This piece turns a pinion's rotation into the travel of a robot carriage along its floor track. Datum: the top of a ground seat on the bed, and the seat's rear edge.

- Seat: 4,021 mm long, 30 mm wide. It has 16 M8 threads, 18 mm deep, at 250 mm pitch about its middle, 15 mm from the rear edge. A beam stands 1 mm behind that edge.
- Pinion: module 4, 56 teeth, 20° pressure angle. Its upright axis is 148 mm from the rear edge; its teeth reach from 10 mm below the seat's top to 56 mm above it.
- Tooth force 4.1 kN continuous, 7.3 kN at peak, both ways, at up to 1 m/s.
- Play in the mesh about 0.05 mm.
- The flanks are oiled; swarf and dust are about.
- 400 a year.

The pinion's pitch circle has a radius of 112 mm, so the pitch line must lie 148 − 112 = 36 mm from the rear edge. Adding one module gives 40 mm to the tooth tips, which is a stock size of bright square bar. C45 bar is sawn to 320 pitches, 4,021 mm, to fill the seat, then toothed and drilled.

At 7.3 kN on one tooth's tip, the root, 9.9 mm thick and 40 mm wide, sees about 100 MPa. Flank pressure is about 430 MPa, so the teeth can stay unhardened, and the long bar escapes the distortion of hardening.

The tooth gaps are 0.025 mm wider than half the pitch, the rack's share of the play.

Sixteen 9 mm holes run down through the bar, 15 mm from its back. There an M8 head ends 10.5 mm short of the pinion, which stands higher than the rack. The holes leave 0.5 mm all round to set the rack parallel to the rail.

The part in CadQuery (millimetres):

```python
"""Rack."""

import math
import cadquery as cq

COARSE = 0.025


def row(count, pitch):
    return [(k - (count - 1) / 2) * pitch for k in range(count)]


MODULE = 4
PRESSURE = 20
RACK = 40
RACK_TEETH = 320
RACK_PITCH = math.pi * MODULE
RACK_LENGTH = RACK_TEETH * RACK_PITCH
RACK_LINE = RACK - MODULE
RACK_SCREWS = [(x, -15) for x in row(16, 250)]

slope = math.tan(math.radians(PRESSURE))
half = RACK_PITCH / 4 - COARSE / 2  # half a tooth's thickness at the pitch line
root = half + 1.25 * MODULE * slope
tip = half - MODULE * slope
root_line = -RACK_LINE + 1.25 * MODULE

profile = [(-RACK_LENGTH / 2, 0), (-RACK_LENGTH / 2, root_line)]
for x in row(RACK_TEETH, RACK_PITCH):
    profile += [(x - root, root_line), (x - tip, -RACK), (x + tip, -RACK), (x + root, root_line)]
profile += [(RACK_LENGTH / 2, root_line), (RACK_LENGTH / 2, 0)]

rack = cq.Workplane("XY").polyline(profile).close().extrude(RACK)
rack = rack.faces(">Z").workplane(origin=(0, 0, RACK)).pushPoints(RACK_SCREWS).hole(9)

result = rack
```
